Rear closure of a tilting camera pod, 60 a year. Sizes in mm from the tilt axis and the pod's middle.

**Mates**
- Pod shell: flat joint 18 behind the axis, with an O-ring in the shell's own groove. M2.5 threads at x = ±19.8, z = ±25.5, outside the O-ring.
- The shell's outside is a barrel about the tilt axis: radius 40 for x within ±12.3, 39.3 at ±13, then falling in a curve through 35.8 at ±20 to 31 at ±25.5. The closure should continue it.
- Camera block, 28 x 32 with 5 mm corners, located sideways by the shell. It reaches 27 behind the axis and must be stopped there against a 50 N spring load from the front.

**Room:** the pod turns 135 degrees each way in a fork 53 wide, whose web is 42.5 from the axis.

**Duty:** gas at up to 1 bar inside, sewage outside, 3 W of camera heat.

The outside is a surface of revolution about the tilt axis, so I turn a whole barrel from 6061-T6 and mill it down to the joint. That makes it match the shell and keeps 2.5 mm to the fork's web and 1 mm at each side.

The joint face stays flat, since the groove is in the shell. A pocket of 28.6 x 32.6 mm, 9 mm deep, takes the camera's end. It has 0.3 mm all round, so it does not fight the shell for the camera's position. Its floor is the stop, and it carries heat into the metal behind, which I leave solid: 13 mm at the middle.

Four M2.5 screws sit in deep counterbores on seats 3 mm thick. Gas on some 2,160 mm² gives 216 N at 1 bar; with the spring's 50 N that is 67 N a screw.

CAD program (CadQuery, mm):

```python
"""Pod back."""

import cadquery as cq

CLEARANCE = {2: 2.4, 2.5: 2.9, 3: 3.4, 4: 4.5, 5: 5.5}
COUNTERBORE = {2: 4.4, 2.5: 5.1, 3: 6.1, 4: 7.8, 5: 9.5}
POD_R = 40
POD_BAND = 13
POD_HALF = 25.5
POD_SEAM = -18
POD_SCREW_AT = [(x, z) for x in (-19.8, 19.8) for z in (-25.5, 25.5)]
POD_SHOULDER = [(POD_BAND, 39.3), (20, 35.8), (POD_HALF, 31)]
POD_ROOM_END = 27
ZOOM = (28, 32, 5)


def clear(body, d, grip, seat, points, sunk):
    """Clearance holes, counterbored that far above the heads' seat."""
    plane = cq.Workplane("XZ", origin=(0, seat, 0)).pushPoints(points)
    holes = plane.circle(CLEARANCE[d] / 2).extrude(grip + 0.5)
    heads = plane.circle(COUNTERBORE[d] / 2).extrude(-sunk, combine=False)
    return body.cut(holes).cut(heads)


def pod_barrel(y0, y1):
    start, middle, end = POD_SHOULDER
    barrel = (
        cq.Workplane("XY")
        .moveTo(-POD_HALF, 0)
        .lineTo(POD_HALF, 0)
        .lineTo(*end)
        .threePointArc(middle, start)
        .lineTo(POD_BAND - 0.7, POD_R)
        .lineTo(-POD_BAND + 0.7, POD_R)
        .lineTo(-start[0], start[1])
        .threePointArc((-middle[0], middle[1]), (-end[0], end[1]))
        .close()
        .revolve(360, (0, 0, 0), (1, 0, 0))
    )
    keep = cq.Workplane("XY", origin=(0, y0, 0)).box(
        2 * POD_R, y1 - y0, 2 * (POD_R + 1), centered=(True, False, True)
    )
    return barrel.intersect(keep)


def make_pod_back():
    back = pod_barrel(-POD_SEAM, POD_R + 1)

    # the camera block stands on its floor
    w, h, r = ZOOM
    room = (
        cq.Workplane("XY", origin=(0, -POD_SEAM, 0))
        .box(w + 2 * 0.3, POD_ROOM_END + POD_SEAM, h + 2 * 0.3, centered=(True, False, True))
        .edges("|Y")
        .fillet(r + 0.3)
    )
    back = back.cut(room)

    return clear(back, 2.5, 3, 3 - POD_SEAM, POD_SCREW_AT, 10)


result = make_pod_back()
```
